We need the right-hand wall of a driverless truck's drive compartment, 100 a year. Heights are from the floor and distances from the rear face of the cross wall to which its front edge is welded; the rear skirt meets it at 185 mm, and the top deck lies at 925 mm with M6 screws at 30 and 160 mm. An arch foot bolts on outside with four M10 at 42 and 158 mm, heights 650 and 738, with a 30 mm cable way at 100 mm, height 700; the arch pushes with 500 N about 1 m above these bolts when the truck knocks against racking. A bumper arm takes M10 at 40 and 155 mm, height 160, and three door hinges take M5 pairs at 15 mm, heights 360, 671 and 778, each ±15. Inside, a plate at height 366 to 391 brings in half of a 16 kN wheel load, and a castor that swivels about an axis at 110 mm, 50 mm inside this wall's inner face, reaches up to height 140 where it swings under the wall.

Stress is small here. Half the wheel load, 8 kN at up to 185 mm from the weld, bends a plate this tall by about 1 MPa. Threads set the thickness instead. In 15 mm of S235 an M10 has one and a half diameters of thread, so the arch and bumper bolt straight on without welded nuts. A knock puts 500 Nm / 0.116 m = 4.3 kN on a pair of arch bolts. The same thickness leaves 4.5 mm on each side of the M6 holes tapped into the top edge for the deck.

The plate is a flat laser blank, 185 × 793 mm, from height 132 to 925. The cross holes are cut or drilled from one face, and all but the cable way are tapped.

The castor would strike a straight lower edge at 132 mm. An arch 130 mm long and 13 mm high lifts the edge to 145 mm there and leaves 5 mm clear.

CAD program (build123d, mm):

```python
"""Side plate. Its inner face lies on x = 0, the cross wall's rear face on y = 1265 and the floor on z = 0."""

from build123d import *

HALF = 450
BULK_Y = 1245
BULK_T = 20
ROOM_Y = BULK_Y + BULK_T
SEAM_Y = 1450
SIDE_T = 15
SKIRT_Z = 132
DECK_Z = 925
HINGE_Z = (360, 671, 778)
HINGE_HOLES = [(u, v) for u in (-15, 15) for v in (-15, 15)]
DECK_HOLES = [(s * (HALF - SIDE_T / 2), y) for s in (-1, 1) for y in (1295, 1425)]
CHARGE_WAY = (1345, 447)
CHARGE_Y = 1395
CHARGE_Z = 402
CHARGE_HOLES = [(u, v) for u in (-105, 38) for v in (-86, 86)]
BUMPER_Z = 100
BUMPER_H = 40
BUMPER_BOLTS = [(y, BUMPER_Z + BUMPER_H + 20) for y in (1305, 1420)]
CASTOR_Y = 1375
CASTOR_ARCH = (130, 13)  # in the side plate, behind the bumper: a castor on its stop and without shims swivels 5 clear of it
ARCH_Y = 1365
ARCH_FOOT = 622
FOOT_HOLES = [(ARCH_Y + u, ARCH_FOOT + v) for u in (-58, 58) for v in (28, 116)]
TRUNK_OUT = 700
TRUNK_D = 30
EDGE_WAY = (1325, 250)
WAY_D = 25
WIDE_WAY_D = 50
PITCH = {3: 0.5, 4: 0.7, 5: 0.8, 6: 1, 8: 1.25, 10: 1.5, 12: 1.75, 16: 2}
CUT = Mode.SUBTRACT


def side(x=0):
    """Sketch plane with axes y, z; it extrudes toward +x."""
    return Plane.YZ.offset(x)


def level(z=0):
    """Sketch plane with axes x, y; it extrudes upward."""
    return Plane.XY.offset(z)


def rect(u0, v0, u1, v1, r=0):
    return [(u0, v0, r), (u1, v0, r), (u1, v1, r), (u0, v1, r)]


def centred(at, length, width, r=0):
    return rect(at[0] - length / 2, at[1] - width / 2, at[0] + length / 2, at[1] + width / 2, r)


def around(centre, spots):
    return [(centre[0] + u, centre[1] + v) for u, v in spots]


def outline(plane, corners):
    """A closed outline through corners (u, v) or (u, v, radius)."""
    with BuildSketch(plane) as shape:
        Polygon(*[c[:2] for c in corners], align=None)
        for u, v, r in [c for c in corners if c[2:] and c[2]]:
            fillet(shape.vertices().sort_by_distance((u, v, 0))[0], r)
    return shape.sketch


def circles(plane, spots, d):
    with BuildSketch(plane) as shape:
        with Locations(*spots):
            Circle(d / 2)
    return shape.sketch


def holes(plane, spots, d, depth):
    """Round holes; a negative depth runs against the plane's normal."""
    extrude(circles(plane, spots, d), depth, mode=CUT)


def blind_taps(plane, spots, m, depth):
    """Blind tapped holes, drilled three pitches past the thread."""
    holes(plane, spots, m, depth)
    holes(plane, spots, round(m - PITCH[m] + 0.01, 1), depth + 3 * PITCH[m] * (1 if depth > 0 else -1))


def hinge_holes(leaf):
    """The battery door's hinge screws: behind the pin (1) or before it (-1)."""
    return [(ROOM_Y + u, z + v) for z in HINGE_Z for u, v in HINGE_HOLES if u * leaf > 0]


s = 1

with BuildPart() as plate:
    extrude(outline(side(), rect(ROOM_Y, SKIRT_Z, SEAM_Y, DECK_Z)), SIDE_T)
    extrude(outline(side(), centred((CASTOR_Y, SKIRT_Z), CASTOR_ARCH[0], 2 * CASTOR_ARCH[1], 10)), SIDE_T, mode=CUT)
    holes(side(), FOOT_HOLES + BUMPER_BOLTS, 10, SIDE_T)
    holes(side(), [(ARCH_Y, TRUNK_OUT)], TRUNK_D, SIDE_T)
    blind_taps(level(DECK_Z), sorted({(SIDE_T / 2, y) for _, y in DECK_HOLES}), 6, -14)
    if s > 0:
        holes(side(), hinge_holes(1), 5, SIDE_T)
    else:
        holes(side(), around((CHARGE_Y, CHARGE_Z), CHARGE_HOLES), 6, SIDE_T)
        holes(side(), [CHARGE_WAY], WIDE_WAY_D, SIDE_T)
        holes(side(), [EDGE_WAY], WAY_D, SIDE_T)

result = plate.part
```
